On a folding machine a row of fingers at a pitch of 152.4 mm clamps sheet up to 4 mm thick, and this part is the finger's working end, whose front edge is the line round which the sheet is folded. Lengths count from that edge up the front face, which leans back at 48° to the table: a stem 60 mm wide offers a pad 20 mm behind the face from 72 to 120 mm, a shoulder at 120 mm, and M10 threads at 106 mm on the centre line and at 86 mm, 19 mm to either side. The finger swings about a pivot 229 mm behind the edge, takes up to 24 kN upward there, meets mill scale, and must let returned flanges slide off its front; 1020 are needed a year.

A hard edge that stays straight is what matters here, so the tip is milled from 42CrMo4, hardened and ground. It is 152 mm wide, which leaves 0.4 mm between neighbours.

On 4 mm sheet the finger tilts by 4/229, or 1.0°, and a sole parallel to the table would then bear on its heel. The sole therefore rises 1.2° toward the rear, and the edge, rounded to 1 mm, always touches first.

The plate is 20 mm thick. Across it act 24 kN × cos 48° = 16 kN, which make 1.4 kN m at the lower screws, 86 mm up; the section through their counterbores sees about 180 MPa. The square upper end, at 120 mm, passes the thrust along the plate to the stem's shoulder, so the screws need not carry it in shear. Their heads sink 1 mm below the face, where no flange can catch.

The part in build123d (millimetres):

```python
"""Wide tip."""

from math import radians, tan
from build123d import *

UP = (0, 0, 1)
DOWN = (0, 0, -1)
CLEAR = {3: 3.4, 4: 4.5, 5: 5.5, 6: 6.6, 8: 9, 10: 11, 12: 13.5, 16: 17.5, 20: 22}
CBORE = {5: 10, 6: 11, 8: 15, 10: 18, 12: 20, 16: 26}
SLOPE = 48
WIDE = 152.4
FINGER_GAP = 0.4
TIP_L, TIP_T, NOSE_R, NOSE_ANGLE = 120, 20, 1, SLOPE - 1.2
TIP_SCREWS, TIP_SINK = [(0, 106), (-19, 86), (19, 86)], 11


def at(point, way=UP, across=None):
    """A place whose z points along way, and whose x along across."""
    return Plane(point, x_dir=across, z_dir=way).location


def outline(plane, corners):
    """A polygon on a plane; a third number rounds that corner."""
    points = [c[:2] for c in corners]
    clockwise = sum(a[0] * b[1] - a[1] * b[0] for a, b in zip(points, points[1:] + points[:1])) < 0
    with BuildSketch(plane) as shape:
        Polygon(*(points[::-1] if clockwise else points), align=None)
        for u, v, r in (c for c in corners if len(c) == 3):
            fillet(shape.vertices().sort_by_distance((u, v, 0))[0], r)
    return shape.sketch


def boss(d, places, way, length, mode=Mode.ADD):
    with Locations(*[at(p, way) for p in places]):
        Cylinder(d / 2, length, align=(Align.CENTER, Align.CENTER, Align.MIN), mode=mode)


def drill(d, places, way, depth):
    boss(d, places, way, depth, Mode.SUBTRACT)


def counterbore(screw, places, way, depth, sink):
    drill(CLEAR[screw], places, way, depth)
    drill(CBORE[screw], places, way, sink)


width = WIDE

with BuildPart() as p:
    extrude(outline(Plane.YZ, [(0, 0, NOSE_R), (TIP_L, 0), (TIP_L, -TIP_T), (TIP_T / tan(radians(NOSE_ANGLE)), -TIP_T)]), (width - FINGER_GAP) / 2, both=True)
    counterbore(10, [(x, y, 0) for x, y in TIP_SCREWS], DOWN, TIP_T, TIP_SINK)

result = p.part
```
